A 16 mm cylinder in a gripper needs its piston. Heights are from the piston's lower end, at the bottom of the stroke.

- A fixed bush, 11.6 across, ends at 14.25; the piston must stop on it after 5.5 mm.
- A spring, 12.2 inside and 14.8 outside, bears on the cylinder's floor at 21.25 and needs 16.05 mm of length.
- The rod, 5.97 across, comes down to 3.35 and has an M3 thread in its end.
- A ring magnet, 15 x 10 x 1.5, goes at the bottom. A retainer with a 7.4 spigot enters 1.5 deep, and the M3 screw passes through it.
- Airways of 1 mm open at -1.05 and 18.55; the seal must not reach them.
- Use O-rings 13 x 1.5 on the bore and 6 x 1 on the rod.

Air is at 8 bar at most, on either side; air and spring together push down with 182 N. We make 600 a year.

The piston is turned from 6061-T6 with its grooves and socket in one chucking, which keeps seal and rod concentric. Aluminium is light and leaves the magnet's field alone.

The total length is 8.75, so the top meets the bush after exactly 5.5 mm. Below, a 9.85 hub centres the magnet. Above it the 15.7 skirt carries the seal's groove, 13.5 across and 2 wide, which squeezes the cord by 17%. The groove runs from 2.3 to 4.3, and its sweep stays between the airways.

The skirt ends at 5.2 as the spring's seat. From there an 11.6 hub centres the spring with 0.3 mm of room a side, and its end is the stop.

The rod's socket is 5.4 deep, with its own seal groove. A floor 1.85 thick is clamped between the rod's end and the retainer's spigot, so the screw's pull passes through metal and not through the magnet.

The model, in FreeCAD:

```python
"""Piston."""

import FreeCAD as App
import Part
from FreeCAD import Vector

BOLT_HOLE = 3.4
LEAD_IN, SMALL_EDGE = 0.3, 0.2
POCKET_Z = 32.5
BORE = 16
STROKE = 5.5
SEAL_GROOVE_W = 2
SEAL_GROOVE_DEPTH = 1.25
STATIC_GROOVE_W = 1.3
STATIC_GROOVE_DEPTH = 0.8
CLIP_Z = 1.8
CLIP_T = 1
ROD_HOLE, ROD_PLAY = 6, 0.03
ROD_D = ROD_HOLE - ROD_PLAY
BUSH_D = 11.6
BUSH_L = 10
BUSH_Z = POCKET_Z - BUSH_L
CAP_Z = CLIP_Z + CLIP_T
CAP_L = 3.6
BOSS_L = 0.7
RETAINER_Z = CAP_Z + CAP_L + BOSS_L
RETAINER_FLANGE_T = 1
SPIGOT_SEAT_D = 7.5
SPIGOT_SEAT_DEPTH = 1.5
MAGNET_BORE = 10
MAGNET_T = 1.5
MAGNET_PLAY = 0.15
RETAINER_L = RETAINER_FLANGE_T + MAGNET_PLAY + SPIGOT_SEAT_DEPTH  # its spigot seats in the piston, and the flange stays off the magnet
PISTON_Z = RETAINER_Z + RETAINER_L - SPIGOT_SEAT_DEPTH
PISTON_L = BUSH_Z - STROKE - PISTON_Z
PISTON_D, PISTON_GROOVE_Z, SPRING_SEAT_Z = 15.7, 2.3, 5.2
PISTON_GROOVE_D = BORE - 2 * SEAL_GROOVE_DEPTH
SOCKET_DEPTH, SOCKET_GROOVE_Z = 5.4, 6.2
SOCKET_Z, SOCKET_GROOVE_D = PISTON_L - SOCKET_DEPTH, ROD_D + 2 * STATIC_GROOVE_DEPTH


def turned(profile):
    """Revolves a profile of (diameter, z) about z."""
    points = [Vector(d / 2, 0, z) for d, z in profile]
    section = Part.Face(Part.makePolygon(points + points[:1]))
    return section.revolve(Vector(0, 0, 0), Vector(0, 0, 1), 360)


def ring_profile(inner, outer, z, width):
    return [(inner, z), (outer, z), (outer, z + width), (inner, z + width)]


HUB_D = MAGNET_BORE - MAGNET_PLAY
PISTON_PROFILE = [(HUB_D - 2 * SMALL_EDGE, 0), (HUB_D, SMALL_EDGE), (HUB_D, MAGNET_T), (PISTON_D - 2 * SMALL_EDGE, MAGNET_T), (PISTON_D, MAGNET_T + SMALL_EDGE),
                  (PISTON_D, SPRING_SEAT_Z - LEAD_IN), (PISTON_D - 2 * LEAD_IN, SPRING_SEAT_Z),
                  (BUSH_D, SPRING_SEAT_Z), (BUSH_D, PISTON_L - LEAD_IN), (BUSH_D - 2 * LEAD_IN, PISTON_L)]
SOCKET_PROFILE = [(ROD_HOLE, SOCKET_Z), (ROD_HOLE, PISTON_L - LEAD_IN), (ROD_HOLE + 2 * LEAD_IN, PISTON_L)]

# Magnet's hub, skirt with the seal's groove, spring's hub
piston = turned([(0, 0), *PISTON_PROFILE, (0, PISTON_L)])
piston = piston.cut(turned(ring_profile(PISTON_GROOVE_D, BORE, PISTON_GROOVE_Z, SEAL_GROOVE_W)))
# Socket for the rod, with its seal's groove
piston = piston.cut(turned([(0, SOCKET_Z), *SOCKET_PROFILE, (0, PISTON_L)]))
piston = piston.cut(turned(ring_profile(0, SOCKET_GROOVE_D, SOCKET_GROOVE_Z, STATIC_GROOVE_W)))
piston = piston.cut(Part.makeCylinder(BOLT_HOLE / 2, PISTON_L))
piston = piston.cut(Part.makeCylinder(SPIGOT_SEAT_D / 2, SPIGOT_SEAT_DEPTH))

result = piston
Part.show(result)
```
